A warehouse robot drives and steers by two wheels, and turns on the spot many times an hour. This is the running surface of one wheel.

Interfaces, from the wheel's axis:
- aluminium hub, 184 mm in diameter and 60 mm wide, finished before the tread goes on;
- floor 100 mm below the axis;
- cover's arch, 108 mm in radius, through which the wheel is taken off.

Duty:
- carries 2.7 kN, briefly 6 kN;
- drives or brakes with up to 1.5 kN at the rim;
- up to 1.6 m/s on dusty concrete, with 4 mm sills.

It must not creep round on the hub. Needed: 600 a year.

Hub and axle height leave 8 mm for the tread, and a 200 mm outside diameter passes through the arch with 8 mm to spare all round. TPU resists the scrubbing of turns on the spot and grips concrete.

I mould it directly round the finished hub, which is blasted and primed first, so the whole bore is bonded. The rim force enters through the patch that stands on the floor, roughly 20 mm long, and loads mainly the bond above it: at most about 1,500 N / (20 × 52 mm²) = 1.4 MPa of shear. A sound primed bond of TPU to blasted aluminium holds 5 MPa or more, so it needs no grooves or keys. The hub also holds the bore to size while the plastic cools.

The tread covers the full 60 mm of the hub. Both outer edges have R4, because a sharp edge would be the first thing to tear when the wheel scrubs sideways or meets a sill at an angle. Between them 52 mm stays flat on the floor.

CAD program (CadQuery, mm):

```python
"""Tread."""

import cadquery as cq

WHEEL_D = 200
WHEEL_W = 60
TREAD_T = 8
AXLE_Z = WHEEL_D / 2
HUB_R = AXLE_Z - TREAD_T

result = (
    cq.Workplane("XY")
    .circle(WHEEL_D / 2)
    .extrude(WHEEL_W)
    .edges("%CIRCLE")
    .fillet(4)
    .faces(">Z")
    .workplane()
    .hole(2 * HUB_R)
)
```
